This part houses a robot's shoulder drive and carries the upper arm. Datum: where the joint axis crosses the arm axis. Plus is toward the cap.

- Output bearing Ø120 × 16 from −72 to −56. Its Ø146 retainer has eight M5 on Ø132; the output end is at −80.
- Gear ring Ø110, clamped through a 3 mm plate against a face at −12 by sixteen M5 on Ø100.
- Stator Ø104 × 26 from +4.5.
- Rear plate at +39, four M4 on Ø116.
- Cap over a Ø144 space for electronics, its rim tilted 12°, centre at +66.
- Upper arm: Ø113 flange, 22 mm thick, sunk into an end face 116 mm out along the arm; ten M6 on Ø98. An M4 countersunk screw, radial from the cap's side and 97.8 mm out, sets the flange's angle. A rubber collar of Ø128 seals on that face.
- The power cable passes from the cap side into the arm.
- Peak 459 N m, IP54.
- 1,000 a year.

Two crossing cylinders with many coaxial seats call for a casting with machined bores. I use A356 from a gravity die, heat treated before machining because the threads carry the joint's load.

The barrel is Ø154 with a 5 mm wall round the electronics. Inside, a 10 mm ledge takes the gear's screws, and a 5 mm sleeve holds the stator. Between sleeve and barrel, cored pockets leave four 10 mm ribs, which take the rear plate's screws.

The Ø152 port would be a heavy lump if solid. It is cored between nine 4 mm ribs, each running to the boss of one M6 thread. The pockets have 1.5° of draft and stop at the barrel's surface. A slot 20 mm wide opens the port's middle into the barrel for the cable. It takes the place of a rib to the tenth boss, the one nearest the cap, which the port's outer wall holds.

Sinking the arm's flange leaves a broad, square shoulder round it, on which the collar can seal.

The part in build123d (millimetres):

```python
"""Shoulder housing."""

import math
from dataclasses import dataclass
from types import SimpleNamespace as Sizes
from build123d import *

SHOULDER_OFFSET = 197
BOND = 0.03
LEAD = 0.4  # lead-in chamfer
SHIM = 0.2
PITCH = {2: 0.4, 2.5: 0.45, 3: 0.5, 4: 0.7, 5: 0.8, 6: 1, 8: 1.25}
SUNK_HEAD = 2.24  # ISO 10642, in diameters
BIG = Sizes(name="Large", neck=76, flange=73, thick=9, gap=8, circle=65.5, m=6, n=12, twist=10, screw=20, washer=(11, 1.6), grams=7, eye=12.2, lock=(4, 10, 3.8))
SUNK = Sizes(name="Shoulder", neck=BIG.neck, flange=56.5, thick=22, gap=8, circle=49, m=6, n=10, twist=12, screw=35, washer=BIG.washer, grams=10, eye=BIG.eye, lock=(4, 30, 3.8))
SHOULDER_EDGE = 0.8  # chamfer on the square shoulder round the upper arm's sunk flange
RING_SEAT = 1
ARM_CORE = Sizes(
    name="Arm", bearing=(25, 37, 7), code="6805", race=14.4, seal=(25, 32, 4), tail=(15, 21, 4), tail_code="6702", spring=(30, 36.5, 1.5), newtons=60, spring_kind="wave spring washer",
    keeper=Sizes(bore=17, r=27, thick=2.66, screws=(22, 3, 8), lip=1.2, clip=(23.9, 1.2)),
    nose=11, bore=8, clip=(21, 1.2), key=(3, 10, 1.8), drive_pin=(3, 12), tube=7.5, tube_bore=6, tube_flange=(16, 2), tube_sink=5.5, tube_screws=(12, 3, 8),
    floor=5.5, disc=(25.5, 3.5), pilot=21, boss=13.8, clutch=(3, 1.21, 0.8), tongue=(18, 5.5), star=(26.5, 36, 1.52), tooth=7, preload=1.9, preload_screws=(17.5, 3, 8),
    pin=(34, 6, 3.5), solenoid=(19, 14, 10), nut=(12, 2), lift=15, dowel=(5, 24), magnet=(13, 20), encoder=(70, 40), encoder_holes=[(29, 14), (29, -14), (-29, -14)])
WRIST_CORE = Sizes(
    name="Wrist", bearing=(15, 24, 5), code="6802", race=8.95, seal=(15, 21, 3), tail=(10, 15, 4), tail_code="6700", spring=(19, 23.5, 1), newtons=100, keeper=None,
    spring_kind="nested wave spring, three turns of wire 0.24 thick, three waves,",
    nose=7, bore=5.5, clip=(13.4, 1), key=(2, 6, 0.8), drive_pin=(2, 8), tube=5, tube_bore=3.75, tube_flange=(10, 1.5), tube_sink=4, tube_screws=(7.6, 2, 5),
    floor=4.5, disc=(18, 2.5), pilot=14.2, boss=9.5, clutch=(2, 0.91, 0.5), tongue=(12, 4), star=(19, 26, 0.91), tooth=5, preload=1.52, preload_screws=(12, 2, 6),
    pin=(24, 5, 3), solenoid=(13, 14, 8), nut=(10, 2), lift=12, dowel=(3, 20), magnet=(9, 15), encoder=(54, 30), encoder_holes=[(22, 10), (22, -10), (-22, -10)])
SUPPORT = 3.04
BOARD = 1.6
BOARD_LIFT = 15
SPACER = 3
LIP = 1.5
READ_GAP = 1.5
LARGE_END = Sizes(name="Large", coupling=BIG, roller=(80, 120, 16), grams=(402, 298), retainer=8, seal=(90, 104, 6), cord=1.5,
                  retainer_screws=(66, 5, 16, 8), flange_screws=(31, 8, 25, 8))
SLANT, CREASE, CREASE_RISE, BLEND, DRAFT = 12, 28, 0.4, 2.5, 1.5
RIB_ANGLES = (30, 150, 210, 330)
LARGE_SHELL = Sizes(name="Large", r=77, bore=72, port=109, rim=66, top=105, edge=6, lip=3, ribs=8, rear=39, stator=52, sleeve=57,
                    posts=(65, 4, 4, 15), rear_screws=(58, 4, 12), window=(24, 34, 59), hub=24, web=4, corner=3, way=(54, 22), leads=16)
LARGE_SHELL.board = Sizes(onward="port", fuse=None, row=-38, cooled=True, notches=(57, 52), ties=(-39, 46),
                          sockets=[(-45.5, 27, 270), (-56, -14, 0), (31, 26, 270), (27, -9, 0), (-1.9, -24, 270), (-4, 45, 180), (-20, 36, 90)])
ARM_CORE.encoder_socket, WRIST_CORE.encoder_socket = (-27, 14, 90), (-20.5, 10, 90)
GEAR_32 = Sizes(size=32, kind="high torque cup", ratio=120, rated=178, average=281, peak=459, spline=(55, 14), screws=(50, 5, 25, 16), teeth=40.6, cup=23.8, boss=(26, 6.5), bore=13,
                boss_screws=(20, 8, 25, 8), washer=2.5, grams=(430, 125, 318))
MOTOR_104 = Sizes(stack=26, coil=5.5, gap=36, bore=23.5, rim=2.2, torque=3.6, amps=25, rpm=3600, grams=(505, 260, 330))
COIL_ROOM = 3
ADAPTER = 3


def joint_size(name, shell, end, core, gear, motor, out, hub_seat, cavity, ledge, clutch):
    """One size of joint module, with the heights of its stack. out: output end to port axis; ledge: bore radius and thickness; clutch: the brake's spring, its newtons and its strip."""
    j = Sizes(name=name, housing=f"{name} housing", shell=shell, end=end, coupling=end.coupling, port=end.coupling, core=core, gear=gear, motor=motor,
              out=out, hub_seat=hub_seat, cavity=cavity, ledge=ledge[0], clutch=clutch[0], strip=clutch[1])
    j.z_face = -out - end.coupling.gap - end.coupling.thick
    j.z_roller = -out + end.retainer
    j.z_cup = j.z_roller + hub_seat + SHIM
    j.z_spline = j.z_cup + gear.cup
    j.z_adapter = j.z_spline + gear.spline[1]
    j.z_seat = j.z_adapter + ADAPTER
    j.z_ledge = j.z_seat + ledge[1]
    j.z_shoulder = j.z_adapter + core.seal[2] + 2
    j.z_front = j.z_shoulder + (core.spring[2] if core.keeper else 0)
    j.z_stator = shell.rear - COIL_ROOM - motor.coil - motor.stack
    j.z_back = shell.rear + core.floor - core.bearing[2] - (core.keeper.thick if core.keeper else LIP + core.spring[2])
    j.z_pockets = max(j.z_ledge + 3, j.z_spline + gear.screws[2] + gear.screws[1] - 0.5)
    return j


for core in (ARM_CORE, WRIST_CORE):
    core.z_hub = core.floor + 0.5
    core.z_spring = core.z_hub + core.disc[1]
    core.z_drive_pin = core.z_spring + core.drive_pin[0] / 2 + 1
    core.z_star = core.z_spring + sum(core.clutch)
    core.z_land = core.z_star + core.star[2] + core.clutch[2]
    core.z_support = core.floor + core.lift
    core.z_encoder = core.z_support + SUPPORT + SPACER
    core.z_magnet = core.z_encoder + BOARD + READ_GAP
    core.z_board = core.z_support + SUPPORT + BOARD_LIFT
    core.z_bush = core.z_board + BOARD / 2
LARGE = joint_size("Large", LARGE_SHELL, LARGE_END, ARM_CORE, GEAR_32, MOTOR_104, SHOULDER_OFFSET - LARGE_SHELL.port - BIG.gap, 19, 56, (40, 10), (230, 0.62))
SHOULDER_SHELL = Sizes(**vars(LARGE_SHELL) | dict(port=116, window=(20, 34, 59), hub=20))
SHOULDER = Sizes(**vars(LARGE) | dict(housing="Shoulder housing", shell=SHOULDER_SHELL, port=SUNK))


def polar(r, degrees):
    return (r * math.cos(math.radians(degrees)), r * math.sin(math.radians(degrees)))


def circle(r, count, start=0):
    return [polar(r, start + k * 360 / count) for k in range(count)]


def slope(degrees):
    return math.tan(math.radians(degrees))


def above(z):
    return Plane.XY.offset(z)


def below(z):
    return Plane((0, 0, z), (1, 0, 0), (0, 0, -1))


def beside(r, z, degrees=0):
    """The plane that touches radius r at height z, so many degrees from the +x side."""
    return Plane((*polar(r, degrees), z), polar(1, degrees + 90), polar(1, degrees))


def chamfered(line, side):
    """Corners (r, z) or (r, z, chamfer) of a turned outline from its lower to its upper end face; side is 1 outside, -1 in a bore."""
    ends = [(line[0][0] - side, line[0][1]), *line, (line[-1][0] - side, line[-1][1])]
    points = []
    for before, (r, z, *edge), after in zip(ends, ends[1:], ends[2:]):
        for other in (before, after) if edge else ():
            share = edge[0] / math.dist(other[:2], (r, z))
            points.append((r + (other[0] - r) * share, z + (other[1] - z) * share))
        points += [] if edge else [(r, z)]
    return points


def half_section(outside, inside):
    with BuildSketch(Plane.XZ) as sketch:
        Polygon(*chamfered(outside, 1), *chamfered(inside, -1)[::-1], align=None)
    return sketch.sketch


def wall(r, low, high, edge=LEAD):
    return [(r, low, edge), (r, high, edge)] if edge else [(r, low), (r, high)]


@dataclass
class Holes:
    """Like holes in one face; the plane's z points out of the metal. kind: drill, tap or ream; seat: a counterbore's diameter and depth; sink: a countersink's diameter."""
    name: str
    plane: Plane
    at: list
    d: float
    depth: float
    kind: str = "drill"
    through: bool = True
    seat: tuple = None
    fine: float = None
    sink: float = None

    @property
    def pitch(self):
        return self.fine or PITCH[self.d]

    @property
    def core(self):
        """The tap drill's diameter and depth."""
        return round(self.d - self.pitch + 0.001, 2 if self.d < 3 else 1), self.depth + 2 * self.pitch


def tapped(name, plane, at, m, depth, through=False, fine=None):
    return Holes(name, plane, at, m, depth, "tap", through, fine=fine)


def drill(*patterns):
    """Cuts hole patterns into the part that is being built."""
    for h in patterns:
        steps = [(h.d, h.depth), *([h.seat] if h.seat else []), *([h.core] if h.kind == "tap" and not h.through else [])]
        with Locations(*[h.plane.location * Pos(x, y) for x, y in h.at]):
            for d, depth in steps:
                Cylinder(d / 2, depth, align=DOWN, mode=Mode.SUBTRACT)
            if h.sink:
                Cone(0, h.sink / 2, h.sink / 2, align=DOWN, mode=Mode.SUBTRACT)


UP, DOWN = (Align.CENTER, Align.CENTER, Align.MIN), (Align.CENTER, Align.CENTER, Align.MAX)
CENTRE = [(0, 0)]


def port_threads(c, face):
    return tapped("coupling screws", face, circle(c.circle, c.n, c.twist), c.m, c.screw - c.washer[1] - c.thick + 2 * PITCH[c.m])


def port_lock(c, face):
    m, _, z = c.lock
    return Holes("lock screw", Plane(face.location * beside(c.neck, z).location), CENTRE, m + 0.2, c.neck - c.flange + 0.3, sink=SUNK_HEAD * m)


def port_recess(c):
    return [(c.flange, 0), (c.flange, c.thick - LEAD), (c.flange + LEAD, c.thick)]


def cut_port(c, face, *screws):
    """A port in the part that is being built: the flange's recess, the ring of threads and the lock screw's hole."""
    revolve(face.location * half_section(port_recess(c), wall(0, 0, c.thick, 0)), Axis(face.origin, face.z_dir), mode=Mode.SUBTRACT)
    drill(*(screws or [port_threads(c, face)]), port_lock(c, face))


def port_face(j):
    return Plane((j.shell.port - j.port.thick, 0, 0), (0, 0, 1), (1, 0, 0))


def slanted(z):
    """The plane of a cap's rim, highest at the port."""
    return Plane(Pos(0, 0, z) * Rot(0, -SLANT, 0))


def housing_skin(j, longer=0):
    """Barrel and port, blended, with the arched crease where the barrel steps down to its neck."""
    s, c = j.shell, j.coupling
    foot, span = -j.out + s.r * (CREASE_RISE - slope(CREASE)), s.r + 1
    with BuildPart() as step:
        with BuildSketch(Plane.YZ):
            Polygon((0, foot), (-span, foot + span * slope(CREASE)), (-span, foot - longer - 1), (span, foot - longer - 1), (span, foot + span * slope(CREASE)), align=None)
        extrude(amount=span, both=True)
        Cylinder(c.neck, 4 * s.top, rotation=(0, 0, 180), mode=Mode.SUBTRACT)
    with BuildPart() as skin:
        with Locations((0, 0, -j.out - longer)):
            Cylinder(s.r, j.out + s.top + 2 * longer, align=UP, rotation=(0, 0, 180))
        with Locations(Plane((0, 0, 0), (0, 0, -1), (1, 0, 0))):
            Cylinder(c.neck, s.port + longer, align=UP)
        fillet(skin.edges().filter_by(GeomType.BSPLINE), BLEND)
        add(step.part, mode=Mode.SUBTRACT)
    return skin.part


def housing_bore(j):
    """Seats from the output end to the cap: retainer, O-ring, roller bearing, gear, adapter plate, stator, rear plate."""
    s, e, roller = j.shell, j.end, j.end.roller[1] / 2
    groove, coils = roller + 1.35 * e.cord, s.stator - j.motor.rim / 2
    return [(j.coupling.flange, -j.out, LEAD), (j.coupling.flange, j.z_roller), (groove, j.z_roller), (groove, j.z_roller + 0.8 * e.cord),
            (roller, j.z_roller + 0.8 * e.cord, 0.3), (roller, j.z_roller + e.roller[2]), (j.cavity, j.z_roller + e.roller[2]),
            *[(r, j.z_spline + 0.5) for r in sorted({j.cavity, j.gear.spline[0] + 0.5}, reverse=True)], (j.gear.spline[0], j.z_spline + 1),
            (j.gear.spline[0], j.z_seat), (j.ledge, j.z_seat, 0.8), (j.ledge, j.z_ledge),
            (coils, j.z_ledge), (coils, j.z_stator), (s.stator + BOND, j.z_stator), (s.stator + BOND, s.rear, LEAD), (s.bore, s.rear), (s.bore, s.top)]


def motor_pockets(j, higher=0):
    """The cored ring round the stator's sleeve, in four parts between the ribs that take the rear plate."""
    s = j.shell
    with BuildPart() as pockets:
        with BuildSketch(above(s.rear + higher)) as plan:
            Circle(s.bore - 2)
            Circle(s.sleeve, mode=Mode.SUBTRACT)
            for angle in RIB_ANGLES[:2]:
                Rectangle(2 * s.r, 2.5 * s.rear_screws[1], rotation=angle, mode=Mode.SUBTRACT)
            fillet(plan.vertices().filter_by(lambda v: abs(v.Y) > 1), s.corner)
        extrude(amount=j.z_pockets - s.rear - higher, taper=DRAFT)
    return pockets.part


def port_pockets(j, higher=0):
    """The cored port: a middle recess, and pockets between ribs that run out to the screws' bosses. A port without a collar also gets a closed land round its window; this one has a collar."""
    s, c = j.shell, j.port
    face, outer, land = port_face(j).offset(higher), c.flange - 2, s.window[0] / 2 + s.window[1] + 2.5
    with BuildPart() as pockets:
        with BuildSketch(face) as plan:
            with Locations(Rot(0, 0, c.twist)):
                Circle(outer)
                if c is not SUNK:
                    Circle(land + s.web, mode=Mode.SUBTRACT)
                    Circle(land)
                Circle(s.hub + s.web, mode=Mode.SUBTRACT)
            with PolarLocations(c.circle, c.n, c.twist):
                Rectangle(2 * c.circle, s.web, mode=Mode.SUBTRACT)
            with PolarLocations(c.flange, c.n, c.twist):
                SlotCenterToCenter(2 * (c.flange - c.circle), 2.2 * c.m, mode=Mode.SUBTRACT)
            fillet(plan.vertices().filter_by(lambda v: not land + s.web + 0.1 < math.hypot(v.X, v.Y) < outer - 0.1), s.corner)
            Circle(s.hub)
        extrude(amount=math.sqrt(s.r ** 2 - outer ** 2) - face.origin.X, taper=DRAFT)
        Cylinder(s.r, 2 * s.top, rotation=(0, 0, 180), mode=Mode.SUBTRACT)
    return pockets.part


def housing_holes(j):
    r, m, length, count = j.end.retainer_screws
    gr, gm, glength, gcount = j.gear.screws
    rr, rm, rlength = j.shell.rear_screws
    through = gr < j.shell.stator
    reach = j.z_ledge - j.z_seat if through else j.z_spline + glength - j.z_seat + 2 * PITCH[gm]
    return Sizes(retainer=tapped("retainer screws", below(j.z_roller), circle(r, count, 180 / count), m, length + m + 0.2 - j.end.retainer - RING_SEAT + 2 * PITCH[m]),
                 gear=tapped("circular spline screws", below(j.z_seat), circle(gr, gcount, 180 / gcount), gm, reach, through),
                 rear=tapped("rear plate screws", above(j.shell.rear), [polar(rr, a) for a in RIB_ANGLES], rm, rlength - j.core.floor + 2 * PITCH[rm]))


def housing_port_threads(j):
    """The port's ring of threads, all blind here; in a port too thin for that, the one nearest the cap is tapped through into the bore."""
    m, face = j.port.m, port_face(j)
    ring, thick = port_threads(j.port, face), face.origin.X - j.shell.bore
    return [ring] if thick > ring.core[1] else [tapped(ring.name, face, ring.at[1:], m, ring.depth), tapped(ring.name, face, ring.at[:1], m, thick + 1, True)]


j = SHOULDER

s = j.shell
width, rise, floor = s.window
bore = chamfered(housing_bore(j), -1)
with BuildPart() as housing:
    add(housing_skin(j))
    if j.port is SUNK:
        chamfer(housing.faces().sort_by(Axis.X)[-1].edges(), SHOULDER_EDGE)
    split(bisect_by=slanted(s.rim), keep=Keep.BOTTOM)
    revolve(half_section(bore, wall(0, -j.out, s.top, 0)), Axis.Z, mode=Mode.SUBTRACT)
    add(motor_pockets(j), mode=Mode.SUBTRACT)
    add(port_pockets(j), mode=Mode.SUBTRACT)
    cut_port(j.port, port_face(j), *housing_port_threads(j))
    with BuildSketch(port_face(j)):  # window for the bus
        with Locations((rise / 2, 0)):
            SlotCenterToCenter(rise, width)
    extrude(amount=floor - port_face(j).origin.X, mode=Mode.SUBTRACT)
    drill(*vars(housing_holes(j)).values())

result = housing.part
```
